A robot car's wheel hangs on the shaft of its gearbox, which also turns a sensor disc at the other end; 80,000 shafts a year are needed. From the housing's parting plane, z toward the wheel, plain bearings lie at −8.6 to −6.6 and 8.2 to 10.2, a 9-tooth acetal pinion (module 0.5, shifted out 0.4) drives the shaft from 8.75 mm away between z 3.5 and 7.4, another gear passes 3.0 mm from the axis around z 0, and a thrust tube, 6.3 mm inside and 9 outside, ends at z 4.1; above z −2 it is only a half tube, open toward those two gears. Both ends stand 9 mm out of the housing to the hobby standard, 5.4 mm round with flats 3.7 apart; the wheel puts 25 N at z 28.4 when the car is leaned on, 0.08 N m at stall, and 80 N inward along the axis in a knock.

Bending governs: 25 N × 18.2 mm gives 455 N mm at the outer bearing's face. A 5.4 mm shaft with a narrow core has a section modulus of about 15 mm³, so it sees 30 MPa, which acetal can take. That lets shaft and gear be one moulding, with nothing to key or press together.

The flats are the weak point, so they stop short of the housing. They cover the last 6.5 mm and run out in a 1 mm radius, which leaves the shank round where the moment is highest.

The gear has 2 × 8.75 / 0.5 − 9 = 26 teeth and is 3.1 mm thick. Its underside at z 4.2 lands on the thrust tube in a knock, and a 7.4 mm hub above it runs against the outer bearing. A core about 1.9 mm wide, drawn from both ends, evens out the walls. The shank has 0.6 degrees of draft and reaches 5.4 mm where it leaves the case; the flats stay parallel over the last 3 mm, where they are gripped.

The model, in build123d:

```python
"""Output shaft."""

import math
from build123d import *

INNER_T, OUTER_T = 8.6, 10.2  # depths of the two halves
DRAFT = 0.6
LEAD_IN = 0.3
MODULE, PRESSURE_ANGLE, BACKLASH = 0.5, 20, 0.1
SHIFT, PINION_ADDENDUM, DEDENDUM = 0.4, 0.9, 1.25  # pinions are shifted out and their wheels in
PINION_ROOT_R, WHEEL_ROOT_R = 0.15, 0.28
Z_OUTPUT = 26
OUTPUT_LEVELS = (4.2, 7.3, 8.1)  # underside, top of the wheel, top of the hub
SHAFT_D, SHAFT_FLATS, SHAFT_OUT, SHAFT_CORE = 5.4, 3.7, 9, 1.9  # TT gearmotor shaft
FLATS_L, FLATS_BLEND_R = 6.5, 1  # the flats run out into the round shank
GRIP_L = 3  # the shaft has draft all along, but its flats are parallel where they are gripped
OUTPUT_HUB_D, OUTPUT_HUB_R = 7.4, 0.3
SHAFT_INNER, SHAFT_OUTER = -INNER_T - SHAFT_OUT, OUTER_T + SHAFT_OUT
SHAFT_MIDDLE = (SHAFT_INNER + SHAFT_OUTER) / 2


def polar(radius, angle):
    return Vector(radius, 0).rotate(Axis.Z, angle)


def slope(angle):
    return math.tan(math.radians(angle))


def shank_d(from_tip):
    """The output shaft has its nominal size where it leaves the case."""
    return SHAFT_D - 2 * slope(DRAFT) * (SHAFT_OUT - from_tip)


def flats_apart(from_tip):
    return SHAFT_FLATS + 2 * slope(DRAFT) * max(from_tip - GRIP_L, 0)


def involute_outline(teeth, shift, addendum, root_r, thinning):
    """Involute teeth with rounded roots, one of them centred on +x."""
    alpha, pitch = math.radians(PRESSURE_ANGLE), MODULE * teeth / 2
    base, tip, root = pitch * math.cos(alpha), pitch + MODULE * (shift + addendum), pitch + MODULE * (shift - DEDENDUM)
    thickness = MODULE * (math.pi / 2 + 2 * shift * math.tan(alpha)) - thinning

    def half_angle(radius):
        roll = math.acos(min(1, base / radius))
        return math.degrees(thickness / (2 * pitch) + math.tan(alpha) - alpha - math.tan(roll) + roll)

    radii = [base + (tip - base) * f for f in (0, 0.15, 0.4, 0.7, 1)]
    with BuildLine(mode=Mode.PRIVATE) as tooth:
        for side in (-1, 1):
            Spline(*[polar(r, side * half_angle(r)) for r in radii])
            Line(polar(root, side * half_angle(root)), polar(base, side * half_angle(base)))
        RadiusArc(polar(tip, -half_angle(tip)), polar(tip, half_angle(tip)), -tip)
        RadiusArc(polar(root, half_angle(root)), polar(root, 360 / teeth - half_angle(root)), -root)
    outline = Face(Wire([edge.rotate(Axis.Z, k * 360 / teeth) for k in range(teeth) for edge in tooth.edges()]))
    return outline.fillet_2d(root_r, [v for v in outline.vertices() if Vector(v).length < root + 0.01])


def toothed(teeth, z0, z1, pinion, thinning=BACKLASH / 2):
    outline = involute_outline(teeth, *((SHIFT, PINION_ADDENDUM, PINION_ROOT_R) if pinion else (-SHIFT, 1, WHEEL_ROOT_R)), thinning)
    return Solid.extrude(Pos(0, 0, z0) * outline, (0, 0, z1 - z0))


under, face, hub = OUTPUT_LEVELS
inner, outer, end = shank_d(under - SHAFT_INNER) / 2, shank_d(SHAFT_OUTER - hub) / 2, shank_d(0) / 2
run_out = FLATS_L + FLATS_BLEND_R
with BuildPart() as shaft:
    with BuildSketch(Plane.XZ) as profile:
        Polygon((0, SHAFT_INNER), (end, SHAFT_INNER), (inner, under), (OUTPUT_HUB_D / 2 + 0.1, under),
                (OUTPUT_HUB_D / 2, hub), (outer, hub), (end, SHAFT_OUTER), (0, SHAFT_OUTER), align=None)
        fillet(profile.vertices().sort_by_distance((outer, hub))[0], OUTPUT_HUB_R)
    revolve(axis=Axis.Z)
    for tip, way in ((SHAFT_INNER, 1), (SHAFT_OUTER, -1)):  # flats for the disc and the wheel
        with BuildSketch(Plane.YZ) as side_view:
            cut = [(SHAFT_FLATS / 2, -1), (SHAFT_D, -1), (SHAFT_D, run_out), (flats_apart(run_out) / 2, run_out), (SHAFT_FLATS / 2, GRIP_L)]
            Polygon(*[(y, tip + way * z) for y, z in cut[::way]], align=None)
            fillet(side_view.vertices().sort_by_distance((0, tip + way * run_out))[0], FLATS_BLEND_R)
            mirror(about=Plane.YZ)
        extrude(amount=SHAFT_D, both=True, mode=Mode.SUBTRACT)
    add(toothed(Z_OUTPUT, under, face, False))
    with BuildSketch(Plane.XZ):  # cored from both ends
        waist = SHAFT_CORE / 2 - slope(DRAFT) * (SHAFT_OUTER - SHAFT_MIDDLE)
        Polygon((0, SHAFT_INNER), (SHAFT_CORE / 2, SHAFT_INNER), (waist, SHAFT_MIDDLE), (SHAFT_CORE / 2, SHAFT_OUTER), (0, SHAFT_OUTER), align=None)
    revolve(axis=Axis.Z, mode=Mode.SUBTRACT)
    ends = shaft.faces().sort_by(Axis.Z)
    chamfer(ends[0].outer_wire().edges() + ends[-1].outer_wire().edges(), LEAD_IN)

result = shaft.part
```
